The rear edge of a chip tray on a pallet is held by a bar that the operator slides up by hand, clamps, and later draws back some 85 mm to free the tray. With the pallet's front edge and centreline as datum, a 315 wide tray's rear edge lies 157.9 back, wants 0.6 of play in length and width, and has end tabs starting 21.9 in front of it; the floor has 4.3 wide slots 59 to either side, from 160.1 to 289.4 back, through which nuts with tongues 4 wide and 36 long rise 2 above it for thumb screws with 12 mm heads, and screw heads 5.7 across stand 169.5 to either side, 165 back. A tray that snags can push one corner backward with 60 N, static must drain from tray to floor, and 650 are needed a year.

What decides the shape is the long tongue: it keeps the bar squarest if the bar grips its full length. The bar itself is 18 mm wide, so two lugs, 30 wide, run out behind it and carry slots of 4.3 x 36.3. With 0.3 of play over 36, the bar can turn about half a degree on its tongues. The lugs also put the thumb screws at least 24 behind the tray's edge, where fingers can reach them.

I laser-cut it from 5052 sheet and leave it bare, so that it conducts. At 2.5 thick it stands 0.5 above the tongues, and the screw heads clamp the sheet, not the nut.

The bar is 330 long and passes the pallet's screw heads with 1.6 to spare at each end. Its ears, 315.6 apart, reach 10 along the tray and stop short of the tabs.

With 60 N on one corner, 84 outside the lug, the bar sees 60 x 84 / (2.5 x 18² / 6) = 37 MPa beside the lug, far below yield. The weak place is the slot, which runs 12.15 into the bar and leaves a strip of 5.85 in front of it. Alone, that strip would see 60 x 99 / (2.5 x 5.85² / 6) = 417 MPa, and 5052-H32 yields at some 190. In lugs 16 wide, which would do for the screw heads, the legs beside the slot would also be 5.85 wide and take over only a part of this, so the holder could bend for good at the slot. That is why the lugs are 30 wide. The strips before and behind the slot, 41.7 apart, then carry the load as a push and a pull of 60 x 99 / 41.7 = 142 N, which puts 142 x 27 / (2.5 x 12.85² / 6) = 56 MPa on the legs, 12.85 wide. The two legs give 0.06 between them, which bends the front strip, 4.3 long, to 70000 x 0.06 / 41.7 x 2.93 / 4.3 = 69 MPa, and the pull adds 10. That too is far below yield.

The model, in CadQuery:

```python
"""Tray holder. The origin is the middle of the bar's underside, and +Y points to the tray and the pallet's front edge, which lies 167.5 away when the tray is held."""

import cadquery as cq

SIDES = (-1, 1)
TRAY_L = 315
BAY_PLAY = 0.6
FENCE_T = 2.5
FENCE_W = 18
EAR_L = 10
EAR_R = 2
HOLDER_L = 330
HOLDER_SPAN = 118
HOLDER_SLOT = 4.3
HOLDER_LUG, CLAMP_BACK = (30, 46), 15  # the thumb screws stand in lugs behind the bar, wide enough to carry its bending round the slots
SLOT_NUT = (12, 36, 2)
TONGUE_W = 4


def tray_bar(length):
    """The bar, with ears that take the tray's two rear corners."""
    bay = (
        cq.Workplane("XY")
        .center(0, (FENCE_W + EAR_L) / 2)
        .rect(TRAY_L + BAY_PLAY, EAR_L)
        .extrude(FENCE_T)
    )
    return (
        cq.Workplane("XY")
        .center(0, EAR_L / 2)
        .rect(length, FENCE_W + EAR_L)
        .extrude(FENCE_T)
        .edges("|Z")
        .fillet(EAR_R)
        .cut(bay)
    )


clamps = [(s * HOLDER_SPAN / 2, -CLAMP_BACK) for s in SIDES]
lugs = (
    cq.Workplane("XY")
    .pushPoints(clamps)
    .rect(*HOLDER_LUG)
    .extrude(FENCE_T)
    .edges("|Z")
    .fillet(EAR_R)
)
slots = (
    cq.Workplane("XY")
    .pushPoints(clamps)
    .rect(HOLDER_SLOT, SLOT_NUT[1] + HOLDER_SLOT - TONGUE_W)
    .extrude(FENCE_T)
)
holder = tray_bar(HOLDER_L).union(lugs).cut(slots)

result = holder
```
